Four swivel castors carry the corners of a 109 kg indoor robot. Each stands in an opening of the low base plate and needs a bracket that holds it from above. Datum: the swivel axis, at the base plate's top face.

- The opening is 140 mm across. M4 threads lie round it at x = ±92, y = ±24.
- The castor's plate, 77 × 67 mm, bears upward at height 66. Its M8 bolts are at x = ±30.75, y = ±25.75.
- The turning wheel sweeps a radius of 69 mm, up to height 41.
- On the two front brackets stands a 20 × 20 mm post with an M5 end thread, at x = −56 and y = −25 (left) or +25 (right).
- Load: 750 N at the wheel, which trails the axis by 30 mm in any direction.
- Wet floors. 600 a year; one part for all corners is preferred.

The wheel has to turn freely under the bracket, so I fold a bridge over it: one strip of 4 mm S235, cut by laser, bent four times and powder coated against wet floors. The legs stand 146 mm apart inside, which leaves 4 mm beside the sweeping wheel.

The worst load has the wheel trailing along the strip. Then its 750 N pushes up 45 mm from a leg's middle. Taken as a simple beam 150 mm long, the top sees 750 × 45 × 105 / 150 = 24 N m. Across the two 8.5 mm holes there, 53 mm of the 70 mm width is left, so the stress is about 170 MPa against a yield of 235 MPa.

The 70 mm width also lets the post stand fully on the top, flush with its edge. Both post holes are in every bracket, left and right, so one part serves all four corners.

The part in FreeCAD (millimetres):

```python
"""Castor bracket."""

import FreeCAD as App
import Part
from FreeCAD import Vector

FLOOR_GAP = 30
BASE_T = 4
BASE_TOP = FLOOR_GAP + BASE_T
NOSE_POST_AT = (190, -236)
CLEAR = {3: 3.4, 4: 4.5, 5: 5.5, 8: 8.5}
CASTOR_H = 100
CASTOR_HX = 61.5
CASTOR_HY = 51.5
FRONT_CASTOR = (165, -180)
REAR_CASTOR = (170, 285)
HAT_T, HAT_SPAN, HAT_L, HAT_W, HAT_SCREWS = 4, 146, 200, 70, (184, 48)
SIDES = (1, -1)  # the robot's left, then its right


def grid(w, l):
    return [(i * w / 2, j * l / 2) for i in (-1, 1) for j in (-1, 1)]


HATS = [App.Placement(Vector(s * x, y, BASE_TOP), App.Rotation(Vector(0, 0, 1), 90))
        for x, y in (FRONT_CASTOR, REAR_CASTOR) for s in SIDES]


def spots(places):
    return [(p.x, p.y) for p in places]


CASTOR_HOLES = grid(CASTOR_HX, CASTOR_HY)
NOSE_POSTS = [(s * NOSE_POST_AT[0], NOSE_POST_AT[1]) for s in SIDES]


def holes(points, d):
    """Round bars to cut with: right through."""
    return [Part.makeCylinder(d / 2, 3000, Vector(x, y, -1500)) for x, y in points]


def bend_edges(shape, corners):
    """The edges across the sheet at these (x, z) corners, on both sides."""
    return [e for e in shape.Edges
            if any(abs(abs(e.CenterOfMass.x) - x) < 1e-3 and abs(e.CenterOfMass.z - z) < 1e-3
                   for x, z in corners)]


inside, outside = HAT_SPAN / 2, HAT_SPAN / 2 + HAT_T
top = CASTOR_H - BASE_TOP + HAT_T
under = top - HAT_T
end = HAT_L / 2

outline = [
    (-end, 0), (-inside, 0), (-inside, under), (inside, under), (inside, 0), (end, 0),
    (end, HAT_T), (outside, HAT_T), (outside, top), (-outside, top), (-outside, HAT_T), (-end, HAT_T),
]
points = [Vector(x, -HAT_W / 2, z) for x, z in outline]
hat = Part.Face(Part.makePolygon(points + points[:1])).extrude(Vector(0, HAT_W, 0))

# the bends: inner radius HAT_T, outer radius one sheet more
hat = hat.makeFillet(2 * HAT_T, bend_edges(hat, [(inside, 0), (outside, top)]))
hat = hat.makeFillet(HAT_T, bend_edges(hat, [(outside, HAT_T), (inside, under)]))

hat = hat.cut(holes(grid(*HAT_SCREWS), CLEAR[4]) + holes(CASTOR_HOLES, CLEAR[8]))
hat = hat.cut(holes(spots([at.inverse().multVec(Vector(*p, 0)) for at, p in zip(HATS, NOSE_POSTS)]), CLEAR[5]))  # for a nose post, left or right

result = hat
Part.show(result)
```
